On top of a robot arm's base column, this part holds the turning bearing above and the base motor below. From the column's top face as zero, it meets a 93 mm bore and four M4 holes on an 86 mm square; a bearing 50 x 66 x 8 mm with its underside at 0, whose inner ring is 57 mm across; a steel ring 95 x 3 mm that clamps the bearing by six M3 on a 75 mm circle and has a stop screw reaching 3 mm below it at radius 44.5 mm, -66 degrees; a hub turning 2 mm above zero; a gearhead face at -5 with a 22 mm pilot and four M3 on a 28 mm circle; and an upright 18 x 12 mm sensor board at radius 54 mm, 117 degrees, centred at 8. It bears 16 N m of tipping and 5 N m of torque; 50 a year.

Everything stacks on one axis, so one PETG print holds the bearing, motor and column spigot in line. It prints with the spigot down and the bearing seat open upward; supports carry the flange.

- **Bearing seat:** 66.2 mm across and 7.8 mm deep. The 8 mm ring stands 0.2 mm proud, so the steel ring clamps it hard. A 61 mm relief below keeps the inner ring free.
- **Clamp screws:** tipping loads the worst of the six with about 4 x 16,000 / (6 x 75) = 142 N. They pass up through the print into the steel, so these threads are not in plastic.
- **Motor floor:** 4.4 mm under the screw heads. The relief sinks the heads 0.6 mm, which leaves 0.95 mm below the turning hub.
- **Spigot:** 92.6 mm, for 0.2 mm of play a side.
- **Sensor:** a flat ear on the rim carries the board, and the flange is cut away in front of it.

The model, in FreeCAD:

```python
"""Cap."""

import math
import FreeCAD as App
import Part
from FreeCAD import Vector

BASE_HOME = 117
CLEAR = {2.5: 2.9, 3: 3.4, 4: 4.5, 6: 6.6}  # ISO 273, medium
TAPPING_PILOT, TAPPING_DEPTH = 1.9, 5.5
PLAY, LEAD_IN = 0.2, 0.5
FLANGE, FLANGE_T, FLANGE_R, FLANGE_EDGE, FOOT_PITCH = 102, 5, 7, 1, 86
COLUMN_D = 101
COLUMN_WALL = 4
RIM_H = 6
CAP_FLOOR, CAP_RELIEF, CAP_EAR_Y, CAP_SENSOR_Z = 5, 0.6, 54, 8
ROLLER_OD = 66
ROLLER_T = 8
ROLLER_LIP = 61
RETAINER_D = 95
RETAINER_NIP = 0.2
RETAINER_PCD = 75
RETAINER_SCREWS = 6
STOP_SCREW_R = 44.5
STOP_SCREW_ANGLE = -66
GEAR_PILOT = 22
GEAR_PCD = 28
SENSOR_L = 18
SENSOR_W = 12
SENSOR_HOLES = [(-6, -2), (6, -2)]
SENSOR_WIRE_Y = -4
SENSOR_RELIEF_W = 7.6
SENSOR_RELIEF = 1.5


def square(pitch):
    return [(sx * pitch / 2, sy * pitch / 2) for sx, sy in ((1, 1), (-1, 1), (-1, -1), (1, -1))]


def bolt_circle(diameter):
    return square(diameter / math.sqrt(2))


def polar(r, angle):
    return r * math.cos(math.radians(angle)), r * math.sin(math.radians(angle))


def post(d, z0, z1, at=(0, 0)):
    return Part.makeCylinder(d / 2, z1 - z0, Vector(at[0], at[1], z0))


def bore(shape, d, z0, z1, at=((0, 0),)):
    return shape.cut([post(d, z0, z1, p) for p in at])


def block(xs, ys, zs):
    return Part.makeBox(xs[1] - xs[0], ys[1] - ys[0], zs[1] - zs[0], Vector(xs[0], ys[0], zs[0]))


def countersink(shape, d, z, way, depth):
    """A 90 degree cone of diameter d in the face at z, which looks up (way 1) or down (-1)."""
    return shape.cut(Part.makeCone(d / 2, d / 2 - depth, depth, Vector(0, 0, z), Vector(0, 0, -way)))


def seat(shape, d, z, way, depth):
    """A seat or pilot bore with its lead-in."""
    shape = bore(shape, d, *sorted((z, z - way * depth)))
    return countersink(shape, d + 2 * LEAD_IN, z, way, LEAD_IN)


def sensor_seat(shape, place, relief=SENSOR_RELIEF):
    """Screw pilots and a relief for the solder joints behind a home sensor board."""
    tools = [post(TAPPING_PILOT, -TAPPING_DEPTH, 0, p) for p in SENSOR_HOLES]
    tools.append(block((-SENSOR_RELIEF_W / 2, SENSOR_RELIEF_W / 2), (-SENSOR_W / 2, SENSOR_WIRE_Y + 2), (-relief, 0)))
    return shape.cut([t.transformed(place.toMatrix()) for t in tools])


def facing(origin, normal, up):
    return App.Placement(origin, App.Rotation(up.cross(normal), up, normal, "ZXY"))


CAP_EAR = App.Placement(Vector(0, 0, 0), App.Rotation(Vector(0, 0, 1), BASE_HOME - 90))
CAP_SENSOR = CAP_EAR * facing(Vector(0, CAP_EAR_Y, CAP_SENSOR_Z), Vector(0, 1, 0), Vector(0, 0, 1))
FOOT_HOLES = square(FOOT_PITCH)
RETAINER_HOLES = [polar(RETAINER_PCD / 2, 360 * k / RETAINER_SCREWS) for k in range(RETAINER_SCREWS)]
STOP_SCREW = polar(STOP_SCREW_R, STOP_SCREW_ANGLE)

top, land = FLANGE_T + RIM_H, ROLLER_T - RETAINER_NIP

flange = block((-FLANGE / 2, FLANGE / 2), (-FLANGE / 2, FLANGE / 2), (0, FLANGE_T))
flange = flange.makeFillet(FLANGE_R, [e for e in flange.Edges if e.BoundBox.ZLength > FLANGE_T / 2])
flange = flange.makeFillet(FLANGE_EDGE, [e for e in flange.Edges if abs(e.CenterOfMass.z - FLANGE_T) < 1e-4])

pilot = post(COLUMN_D - 2 * (COLUMN_WALL + PLAY), -CAP_FLOOR, 0)  # pilot in the column
pilot = pilot.makeChamfer(LEAD_IN, [e for e in pilot.Edges if abs(e.CenterOfMass.z + CAP_FLOOR) < 1e-4])

cap = flange.fuse(post(COLUMN_D, 0, top)).fuse(pilot).removeSplitter()

# for the home sensor
ear = block((-SENSOR_L / 2, SENSOR_L / 2), (RETAINER_D / 2 - 2, CAP_EAR_Y), (0, top))
clearance = block((-SENSOR_L / 2 - 1, SENSOR_L / 2 + 1), (CAP_EAR_Y, FLANGE), (0, FLANGE_T))
cap = cap.fuse(ear.transformed(CAP_EAR.toMatrix())).removeSplitter()
cap = cap.cut(clearance.transformed(CAP_EAR.toMatrix()))

cap = seat(cap, RETAINER_D + 2 * PLAY, top, 1, top - land)
cap = seat(cap, ROLLER_OD + PLAY, land, 1, land)
cap = bore(cap, ROLLER_LIP, -CAP_RELIEF, 0)
cap = seat(cap, GEAR_PILOT + PLAY, -CAP_FLOOR, -1, CAP_FLOOR)
cap = bore(cap, CLEAR[3], -CAP_FLOOR, land, bolt_circle(GEAR_PCD) + RETAINER_HOLES)
cap = bore(cap, CLEAR[3], land - CAP_FLOOR, land, [STOP_SCREW])
cap = bore(cap, CLEAR[4], 0, FLANGE_T, FOOT_HOLES)
cap = sensor_seat(cap, CAP_SENSOR)

result = cap.removeSplitter()
Part.show(result)
```
